All cables and air for a palletizing robot enter through one panel on the rear of its cast base; design that panel. It closes a window 330 wide and 138 high. Measured from the window's centre, the base has M6 threads at x = 0 and ±182, y = ±83, in a flat face that reaches at least 196 to each side, 96 up and 117 down.

The panel carries four M32 bulkhead sockets (flange 40 across, nut 36 across flats), four M16 air fittings (nut 22 across flats) and an M6 earth stud. Behind it, on 20 mm standoffs, sits a circuit board of 190 x 46 with M3 holes at (±90, ±18) and (-4, 6) from its own centre. The leads from the sockets loop down to the board. People plug and unplug by hand in a dry hall. We need 40 a year.

The panel has to close the window, hold the plugs against a pull by hand and leave room for nuts on the back. A flat plate does all that. I laser-cut it from 3 mm S235 and powder coat it; every hole is a plain round one, so there is nothing to machine.

It measures 388 x 188 and overlaps the window by at least 24 mm all round. The sockets stand in a row 32 above the centre at a pitch of 80, which leaves 38 mm between the corners of their nuts for a spanner. The air fittings stand 53 below the centre at the same pitch.

The board goes between the two rows, 13 below the centre. Its edges then lie at +10 and -36, just clear of both rows of nuts. The earth stud sits at the top middle, 57 up. The coat insulates, so a toothed washer must bite through it there.

Holes are 32.5 and 16.5 for the fittings, 6.6 for M6 and 3.4 for M3.

The part in CadQuery (millimetres):

```python
"""Connector plate."""

import cadquery as cq

THREADS = {3: (0.5, 3.4, 5.5, 2.5), 4: (0.7, 4.5, 7, 3), 5: (0.8, 5.5, 8.5, 4), 6: (1, 6.6, 10, 5), 8: (1.25, 9, 13, 6), 10: (1.5, 11, 16, 8), 12: (1.75, 13.5, 18, 10), 16: (2, 17.5, 24, 14), 20: (2.5, 22, 30, 17)}

PLATE_SCREWS = [(y, z) for y in (-182, 0, 182) for z in (34, 200)]

CONNECTOR_T, CONNECTOR_Z = 3, 117
SOCKETS = [(x, 32) for x in (-120, -40, 40, 120)]
AIR_PORTS = [(x, -53) for x in (-120, -40, 40, 120)]
BOARD_HOLES = [(x, y) for x in (-90, 90) for y in (-18, 18)] + [(-4, -6)]
BOARD_Y = -13  # between the sockets' leads and the hoses
EARTH_STUD = (0, 57)

result = (
    cq.Workplane("XY")
    .moveTo(0, (93 - 95) / 2)
    .rect(2 * 194, 93 + 95)
    .extrude(CONNECTOR_T)
    .edges("|Z")
    .fillet(8)
    .faces(">Z")
    .workplane(origin=(0, 0, 0))
    .pushPoints([(y, z - CONNECTOR_Z) for y, z in PLATE_SCREWS] + [EARTH_STUD])
    .hole(THREADS[6][1])
    .faces(">Z")
    .workplane(origin=(0, 0, 0))
    .pushPoints(SOCKETS)
    .hole(32.5)
    .faces(">Z")
    .workplane(origin=(0, 0, 0))
    .pushPoints(AIR_PORTS)
    .hole(16.5)
    .faces(">Z")
    .workplane(origin=(0, 0, 0))
    .pushPoints([(x, BOARD_Y - y) for x, y in BOARD_HOLES])
    .hole(THREADS[3][1])
)
```
